A paint spray gun's trigger draws the paint needle back through a small collar on it. Please design the collar; 8,000 a year.

Take the step on the needle as datum. Behind it the needle is 3.6 mm thick. In front it is 3.2 mm for 5 mm, then tapers within 1 mm to a 3 mm shank. The trigger's cross pin, 6.9 mm thick, has a 4.7 mm hole round the needle. It must meet the collar 10 mm ahead of the step; this sets when paint starts after air.

A spring, 5.7 mm outside and 4.1 mm inside, pushes forwards on the collar's rear with 14 to 18 N. Needle and collar are pulled out to the rear for cleaning, through a 6 mm hexagon socket. The worst load is 380 N from the pin, when someone squeezes hard with the paint knob shut. Solvent gets everywhere.

The socket and the pin's hole leave a narrow choice of diameter: over 4.7 mm to be caught, under 6 mm to come out. I take 5.9 mm, which overlaps the hole by 0.6 mm a side. The rear edge is chamfered by 0.2 mm.

The collar is a plain sleeve turned from C360 brass and left bare. It is 10 mm long and pressed up to the needle's step, so its length alone sets the timing, not the press stroke. The 3.18 mm bore grips the 3.2 mm seat with 0.02 mm of interference over 5 mm, and slides freely over the 3 mm shank.

Under 380 N the step alone would bear 380 / 2.1 mm² = about 180 MPa; the press fit shares that. The weak spot is the front face, where the round pin touches only two short lines beside its hole. A hard squeeze may dent the brass there and delay the paint slightly, so this needs a test.

The part in CadQuery (millimetres):

```python
"""Needle collar. z runs back from the front face, which meets the pin; the needle's step is at z = COLLAR_LENGTH."""

import cadquery as cq

COLLAR_LENGTH = 10
COLLAR_SEAT = 3.2

result = (
    cq.Workplane("XY")
    .circle(5.9 / 2)
    .extrude(COLLAR_LENGTH)
    .faces(">Z")
    .chamfer(0.2)
    .cut(cq.Workplane("XY").circle((COLLAR_SEAT - 0.02) / 2).extrude(COLLAR_LENGTH))
)
```
